The roof of an outdoor cabinet is lowered on and screwed down from inside. This part seals it to the body against rain and dust, IP55, from -40 to +55 °C.

Datum: the middle of the screw pattern; x sideways, y rearward.

- The body's top is flat steel, from x = -840 to 840 and y = -465 to 435. Its opening spans x = ±796 and y = -405 to 407.
- The roof's underside is flat and covers all of this.
- Six shoulder screws stand at x = -640, 0 and 640, y = ±419. Their shoulders are 8 mm in diameter, pass through the joint and hold the roof 3 mm above the body.
- There are no screws along the two short sides, so the part must close under little force.
- It is stuck to the body before the roof comes down.
- One per cabinet, 200 a year.

Long gaps between the screws call for a soft, narrow seal. Closed-cell foam, 4.5 mm thick, is squeezed to the 3 mm that the shoulders leave, a third of its thickness. The band is 16 mm wide; a wider one would push the roof up harder between the screws.

The ring measures 1,664 x 854 mm outside and 1,632 x 822 mm inside. It stays on the steel everywhere: its inner edge is 4 mm from the opening at the back, or 2 mm beside the screws, 6 mm at the front and 20 mm at the sides. Its long sides run through the screws, so these press directly on it.

An 8 mm hole would leave only 4 mm of foam to each side. The ring therefore swells to 20 mm round each shoulder, which leaves 6 mm.

It is contour cut from sheet without a die, as a tool of this size would not pay at 200 a year.

The model, in CadQuery:

```python
"""Roof gasket. Here y runs from the body's front edge, so the middle of the screw pattern is at y = 465; the underside is on z = 0."""

import cadquery as cq

GASKET = 4.5
GASKET_W = 16
STOP_D = 8
WIDTH = 1680
ROOF_SCREW_Y = (46, 884)
ROOF_SCREWS = [(x, y) for x in (-640, 0, 640) for y in ROOF_SCREW_Y]


def rounded_plate(middle, width, height, radius):
    return (
        cq.Workplane("XY")
        .center(*middle)
        .rect(width, height)
        .extrude(GASKET)
        .edges("|Z")
        .fillet(radius)
    )


def gasket_ring(middle, width, height, screws, hole):
    """A band along the line of the screws, narrow enough for them to squeeze it evenly."""
    outer = rounded_plate(middle, width + GASKET_W, height + GASKET_W, GASKET + GASKET_W)
    inner = rounded_plate(middle, width - GASKET_W, height - GASKET_W, GASKET)
    eyes = cq.Workplane("XY").pushPoints(screws).circle(hole / 2 + 6).extrude(GASKET)
    holes = cq.Workplane("XY").pushPoints(screws).circle(hole / 2).extrude(GASKET)
    return outer.cut(inner).union(eyes).cut(holes)


front, rear = ROOF_SCREW_Y
result = gasket_ring((0, (front + rear) / 2), WIDTH - 2 * GASKET_W, rear - front, ROOF_SCREWS, STOP_D)
```
